Design the fitting that closes the upper post of an outdoor 35 kV fuse cutout and holds both the line terminal and the latch. The post is porcelain, 65 mm thick at its end, and is joined by grout. Measured from the post's axis and the porcelain's end face, a flat copper strip 30 mm wide lies 10.5 mm up, square to the axis, with two M6 through bolts 53 and 76 mm out; the conductor there pulls outward with 500 N. The latch is a steel angle held by one M8 through bolt, 15.3 mm out and 32.3 mm up, on a seat that faces outward and tilts up by 7.7°. Opening neglected contacts can pull the latch away from the post with an estimated 250 N, 20 mm inward of that seat. The yearly need is 2,000.

The porcelain gives no accurate face to bolt to, so this part is a grouted cup with an arm for the terminal and a lug for the latch. Malleable iron cast in sand forms all three at once. Machining is kept to the nut's seat and the holes, and the casting is painted.

The socket is 24 mm deep and widens inward by 2° a side, which locks the grout in. The arm is 28 mm wide and 9.5 mm thick; through a bolt hole the line pull stretches it with 500 / (21.4 × 9.5) = 2.5 N/mm². The conductor lies on the strip, about 8 mm above the arm's middle, so its pull also bends the arm with 500 × 8 / (21.4 × 9.5² / 6) = 12 N/mm². Malleable iron bears the sum of 15 N/mm² easily.

The lug's front carries the 7.7° tilt, so the latch needs no wedge. Its back has only casting draft and is not parallel to the front. An 18 mm spot face therefore gives the M8 nut a true seat, with 8.5 mm of iron under it. Counting only that thickness, the latch pull bends the lug with 250 × 16 / (24.5 × 8.5² / 6) = 14 N/mm².

The model, in OpenSCAD:

```openscad
// Latch cap. Its top is at z = 0; the porcelain's end face is at z = -9, below the 6 mm floor and 3 mm of grout.

$fn = 96;

RAIL_H = 36;
POST_X = 298;
POST_H = 432;
DRAFT = 2;
FLOOR = 6;
UNDERCUT = 2;
CAP_D = 85;
CAP_H = 30;
CAP_BORE = 74;
CAP_PARTING = -7.8;
ARM_AT = [38, 1.5];
ARM_L = 48;
ARM_W = 28;
ARM_T = 9.5;
ARM_HOLES = [15, 38];
ARM_R = 5;
LUG_W = 36;
LUG_H = 37;
LUG_T = 8.5;
LUG_SEAT_D = 18;
LUG_BOLT_Z = -53;
LUG_BACK = 1;
LUG_ROOT_R = 4;
HINGE_X = -312;
HINGE_Z = 541;
SLOPE = 7.7;
LATCH_AT = [617, -80];
SUPPORT_T = 4;
CLEAR_6 = 6.6;
CLEAR_8 = 9;
TOP_Z = RAIL_H + POST_H;

raw = false;
eps = 0.01;
slant = tan(DRAFT);

// The lug's bolt on its seat, seen from the top of the cap
bolt_u = LATCH_AT[0] - SUPPORT_T;
bolt_w = LATCH_AT[1] + LUG_BOLT_Z;
LUG = [HINGE_X + bolt_u * cos(SLOPE) - bolt_w * sin(SLOPE) - POST_X,
       HINGE_Z + bolt_u * sin(SLOPE) + bolt_w * cos(SLOPE) - TOP_Z];

function xy(c) = [c[0], c[1]];
function unit(v) = v / norm(v);

// Points of an arc of radius r that rounds corner p between a and b
function rounded(a, p, b, r) =
    let (u = unit(a - p),
         v = unit(b - p),
         half = acos(u * v) / 2,
         centre = p + unit(u + v) * r / sin(half),
         start = p + u * r / tan(half) - centre,
         from = atan2(start[1], start[0]),
         turn = (u[0] * v[1] - u[1] * v[0] > 0 ? -1 : 1) * (180 - 2 * half),
         n = max(2, ceil($fn * abs(turn) / 360)))
    [for (i = [0 : n]) centre + r * [cos(from + turn * i / n), sin(from + turn * i / n)]];

// Polygon of corners [x, y] or [x, y, radius].
module outline(corners) {
    n = len(corners);
    polygon([for (i = [0 : n - 1])
        let (c = corners[i])
        each (len(c) == 3
            ? rounded(xy(corners[(i + n - 1) % n]), xy(c), xy(corners[(i + 1) % n]), c[2])
            : [c])]);
}

// The cored room for the porcelain and its cement; the mouth is at z = 0.
module socket(bore, depth) {
    rotate_extrude($fn = 192)
        outline([[0, -eps], [bore / 2, -eps], [bore / 2, 0],
                 [bore / 2 + depth * tan(UNDERCUT), depth, 3], [0, depth]]);
}

// Terminal arm toward +x, drafted both ways from the parting plane.
module arm(reach, width) {
    top = ARM_AT[1] - CAP_PARTING;
    below = CAP_PARTING - (ARM_AT[1] - ARM_T);
    hull()
        for (x = [ARM_AT[0] - reach + ARM_R, ARM_AT[0] + ARM_L - ARM_R],
             y = [ARM_R - width / 2, width / 2 - ARM_R])
            translate([x, y, CAP_PARTING]) {
                cylinder(h = top, r1 = ARM_R, r2 = ARM_R - top * slant);
                translate([0, 0, -below])
                    cylinder(h = below, r1 = ARM_R - below * slant, r2 = ARM_R);
            }
}

// Cup with a terminal arm, whose root reaches back over it; its top is at z = 0.
module post_cap(reach, width) {
    difference() {
        union() {
            arm(reach, width);
            rotate_extrude($fn = 192)
                outline([[0, 0], [0, -CAP_H],
                         [CAP_D / 2 - (CAP_H + CAP_PARTING) * slant, -CAP_H, 1],
                         [CAP_D / 2, CAP_PARTING],
                         [CAP_D / 2 + CAP_PARTING * slant, 0, 1.5]]);
        }
        translate([0, 0, -CAP_H])
            socket(CAP_BORE, CAP_H - FLOOR);
    }
}

// Upright lug: drafted back with a filleted root, front square to the bolt.
module lug() {
    sink = 1;
    over = LUG_H + 1;
    intersection() {
        translate([-10, 0, 0])
            rotate([90, 0, 90])
                linear_extrude(height = 40)
                    outline([[-LUG_W / 2, -sink], [LUG_W / 2, -sink], [LUG_W / 2, 0],
                             [LUG_W / 2 - 2, LUG_H, 5], [2 - LUG_W / 2, LUG_H, 5],
                             [-LUG_W / 2, 0]]);
        rotate([90, 0, 0])
            linear_extrude(height = 2 * LUG_W, center = true)
                outline([[LUG_BACK - 2 * LUG_ROOT_R, -sink],
                         [LUG_BACK - 2 * LUG_ROOT_R, 0],
                         [LUG_BACK, 0, LUG_ROOT_R],
                         [LUG_BACK + over * slant, over],
                         [LUG[0] - (over - LUG[1]) * tan(SLOPE), over],
                         [LUG[0] + (sink + LUG[1]) * tan(SLOPE), -sink]]);
    }
}

difference() {
    union() {
        lug();
        post_cap(12, ARM_W);
    }
    if (!raw) {
        translate([LUG[0], 0, LUG[1]])
            rotate([0, 90 - SLOPE, 0])
                translate([0, 0, -2 * LUG_T]) {
                    cylinder(h = 2 * LUG_T + 1, d = CLEAR_8);
                    cylinder(h = LUG_T, d = LUG_SEAT_D);
                }
        for (x = ARM_HOLES)
            translate([ARM_AT[0] + x, 0, ARM_AT[1] - ARM_T - 1])
                cylinder(h = ARM_T + 2, d = CLEAR_6);
    }
}
```
